A peristaltic pump's rotor turns at up to 600 rpm on a shaft that is needed 1,000 times a year. From the rotor's middle, two 6 x 13 x 5 mm ball bearings have their inner faces at ±43 mm, with inner rings 8.2 mm across; three discs of 8 mm bore have 2 mm cross holes in their hubs at -25.5, -8.5 and 25.5 mm and must stand at the same angle, since the same straight needles sit in all three; a coupling of 6 mm bore starts at 49.3 mm, with an M4 set screw at 52 mm, the motor's shaft ends at 62 mm, and at the other end the housing is closed at -49 mm. Eight stretched tubes pull the rotor sideways with 38 N, the motor can give 0.55 N m when it stalls, and a leaking tube may drip reagent on it.

I turn the shaft from 303 stainless, which cuts well, and passivate it against drips.

Between the bearings it is 8 mm, with 6 mm journals at both ends. The shoulders at ±43 mm locate the bearings and touch only their inner rings. At the closed end the shaft stops at -47.8 mm; at the other it runs to 60 mm, 2 mm from the motor's shaft. There a flat 0.5 mm deep gives the set screw a seat against slipping, and a burr there can't jam the coupling.

Three 2 mm cross holes, all in one direction, take pins through the hubs and line up the discs. If a single disc took the whole stall torque, its pin would bear 550 / 8 = 69 N at each side.

The hole at -8.5 mm is the weakest place in bending: 19 N x 37 mm / 29 mm³ = 24 MPa. Even with all 38 N at the middle the shaft bends by only about 0.015 mm, so the discs stay in line.

CAD program (FreeCAD, mm):

```python
"""Rotor shaft. Along z."""

import FreeCAD as App
import Part
from FreeCAD import Vector

SPAN = 86
DISC_T = 7
DISC_PITCH = 34
HUB_L = 10
SHAFT_D = 8
JOURNAL_D = 6
BEARING_W = 5
SHAFT_END = 60
COUPLING_X = 49.3
X = Vector(1, 0, 0)
Z = Vector(0, 0, 1)


def block(xs, ys, zs):
    return Part.makeBox(xs[1] - xs[0], ys[1] - ys[0], zs[1] - zs[0], Vector(xs[0], ys[0], zs[0]))


def turned(points):
    """A body of revolution about z, from (radius, z)."""
    corners = [Vector(x, 0, z) for x, z in points]
    half = Part.Face(Part.makePolygon(corners + corners[:1]))
    return half.revolve(Vector(0, 0, 0), Z, 360)


HUB_PIN = (DISC_T + HUB_L) / 2  # from the disc's middle
CROSS_PINS = [-DISC_PITCH + HUB_PIN, DISC_PITCH - HUB_PIN, -HUB_PIN]

r, j, half = SHAFT_D / 2, JOURNAL_D / 2, SPAN / 2
shaft = turned([
    (0, 0.2 - half - BEARING_W),
    (j - 0.3, 0.2 - half - BEARING_W),
    (j, 0.5 - half - BEARING_W),
    (j, -half),
    (r, -half),
    (r, half),
    (j, half),
    (j, SHAFT_END - 0.3),
    (j - 0.3, SHAFT_END),
    (0, SHAFT_END),
])
pins = [Part.makeCylinder(2 / 2, 2 * SHAFT_D, Vector(-SHAFT_D, 0, z), X) for z in CROSS_PINS]
shaft = shaft.cut(pins)
# the flat is cut a little past the journal and the shaft's end
shaft = shaft.cut(block((j - 0.5, j + 1), (-j - 1, j + 1), (COUPLING_X + 0.2, SHAFT_END + 1)))

result = shaft
Part.show(result)
```
